In a spring-applied holding brake, this is the moving plate: six springs push it on a friction lining, and a magnet pulls it back 0.2 mm. The magnet's face is 51 mm across with a 26 mm bore, and its coil groove runs from 31 to 39.6 mm; the springs, 3.4 mm across, press on a 45 mm circle at 60 degree steps. Three fixed posts of 4.5 mm stand on the same circle, midway between springs, and must stop the plate from turning with the lining, which covers 33 to 39.6 mm on the other side. A 24.6 mm shaft turns in the middle. Springs give up to 120 N, the magnet about 150 N, and the plate's thickness adds directly to the air gap's error.

The plate closes the magnet's circuit, so it must be soft magnetic steel: S235. It covers the whole pole face, 51 mm outside and 26 mm inside.

Thickness follows from the flux. The inner pole has π/4 × (31² − 26²) = 224 mm², and all that flux crosses the plate at 31 mm diameter, through π × 31 × 2 = 195 mm². At 2 mm the steel is worked only 15% harder than the pole; at 1 mm it would be 130% harder.

Three notches 4.8 mm wide, open to the rim, slide on the posts with 0.15 mm each side and take the lining's drag. Being open, they leave the posts free toward the rim; toward the middle their round ends clear the posts by the same 0.15 mm, so there the notches and the posts' circle must match in radius to within that.

The outline is laser cut. Both faces are then ground, because the sheet's own tolerance would go straight into a 0.2 mm gap. Nickel plating keeps rust off the face that the lining rubs.

CAD program (build123d, mm):

```python
"""Armature."""

import math
from build123d import *

def polar(radius, angle):
    return radius * math.cos(math.radians(angle)), radius * math.sin(math.radians(angle))


def circle_of(pcd, count, start=0.0):
    return [polar(pcd / 2, start + 360 * k / count) for k in range(count)]


brake_lead_angle = 345
brake_d = 51
brake_bore = 26
brake_pcd = 45
armature_t = 2
guide_w = 4.8
spacer_angle = brake_lead_angle - 15
brake_spacers = circle_of(brake_pcd, 3, spacer_angle)

with BuildPart() as part:
    with BuildSketch():
        Circle(brake_d / 2)
        Circle(brake_bore / 2, mode=Mode.SUBTRACT)
        with PolarLocations(brake_pcd / 2 + guide_w / 2, len(brake_spacers), spacer_angle):  # it slides on the spacers
            SlotCenterToCenter(guide_w, guide_w, mode=Mode.SUBTRACT)
    extrude(amount=armature_t)

result = part.part
```
